We need the lamination for a servo motor's stator, 780,000 a year, to make stacks 130 mm long.

- The rotor inside is 116.4 mm across with 8 magnet poles, runs at up to 4,500 rpm, and puts about 0.8 T into the air gap.
- Twelve coils each fill two slots, one leg to a slot. A leg is 72 wires of 1.0 mm, in a 0.5 mm liner.
- The aluminium housing has a 175 mm bore to JS7. It is heated to 170 °C for assembly, and must still hold 102 N m when the motor is hot. The drive stops the motor when the winding reaches 155 °C.
- A flat duct of 5.8 × 2.8 mm passes the stack's back at the top. A 5.5 mm dog from the housing sets the stack's angle at the bottom.

We can hold the outside only within a band of 0.125 mm.

Eight poles at 4,500 rpm give 300 Hz, so the iron must be thin and insulated. I use 0.5 mm M400-50A coated with bonding varnish, stamped in a progressive die; 260 sheets make 130 mm.

Twelve coils with two legs each need 24 slots. The teeth are parallel and 7.5 mm wide. With 0.8 T in the gap, a tooth carries 0.8 × 15.4 / 7.5 = 1.6 T. The slot has about 150 mm² for 56.5 mm² of copper, and a 3 mm mouth lets the wires in.

The bore is 118 mm, which leaves 0.8 mm to the rotor. The outside is 175.3 mm, 0.3 mm over the housing's bore, because aluminium grows more than steel. The tolerance of −0.05/+0.075 leaves at least 0.23 mm when cold. Each kelvin takes 175 × 11.5 × 10⁻⁶ = 0.002 mm of that, so the smallest stack holds 102 N m only until stack and housing both reach some 130 °C. They run cooler than the winding, but how much cooler is not yet measured. Until a measurement shows both below 130 °C at the cut-out, the drive must stop the motor at 130 °C in the winding, not at 155 °C.

Two notches, 6 mm wide and 4 mm deep, take duct and dog. Both lie behind a tooth, where they disturb the flux least.

The model, in build123d:

```python
"""Stator sheet."""

import functools
import math
from build123d import *

STATOR_D, STATOR_BORE = 175, 118
SHRINK = 0.3  # the housing goes on at 170 C, and grips even the smallest stack up to some 130 C
SHEET = 0.5
SLOTS, TOOTH_W, SLOT_MOUTH = 24, 7.5, 3
SLOT_ANGLE = 360 / SLOTS
TIP_R, SLOT_TOP, SLOT_FLOOR, SLOT_R = 60.2, 61, 75.5, 2
NOTCHES, NOTCH_W, NOTCH_DEPTH = 2, 6, 4  # the upper notch holds the duct of the brake's leads, the lower one clocks the stack


def tan(angle):
    return math.tan(math.radians(angle))


def slot_half(x, inset=0):
    """Half the width of a slot between parallel teeth, x from the axis and inset from its walls."""
    return x * tan(SLOT_ANGLE / 2) - (TOOTH_W / 2 + inset) / math.cos(math.radians(SLOT_ANGLE / 2))


def slot_section(top, inset, narrow=0):
    """What lies in a slot along +x, from top outward and inset from its walls; at its top it is narrower still."""
    floor = SLOT_FLOOR - inset
    half = [(top, slot_half(top, inset + narrow)), (floor, slot_half(floor, inset))]
    with BuildSketch() as section:
        Polygon(*[(x, -y) for x, y in half], *half[::-1], align=None)
        fillet(section.vertices().group_by(Axis.X)[-1], SLOT_R - inset)
    return section.sketch


def slot_punch():
    with BuildSketch() as slot:
        add(slot_section(SLOT_TOP, 0))
        mouth = [(STATOR_BORE / 2 - 1, SLOT_MOUTH / 2), (TIP_R, SLOT_MOUTH / 2), (SLOT_TOP, slot_half(SLOT_TOP))]
        Polygon(*[(x, -y) for x, y in mouth], *mouth[::-1], align=None)
    return slot.sketch


@functools.cache
def lamination():
    with BuildSketch() as outline:
        Circle((STATOR_D + SHRINK) / 2)
        Circle(STATOR_BORE / 2, mode=Mode.SUBTRACT)
        with PolarLocations(0, SLOTS, SLOT_ANGLE / 2):
            add(slot_punch(), mode=Mode.SUBTRACT)
        with PolarLocations(STATOR_D / 2, NOTCHES, 90):
            RectangleRounded(2 * NOTCH_DEPTH, NOTCH_W, 1, mode=Mode.SUBTRACT)
    return outline.sketch


with BuildPart() as sheet:
    extrude(lamination(), amount=SHEET)

result = sheet.part
```
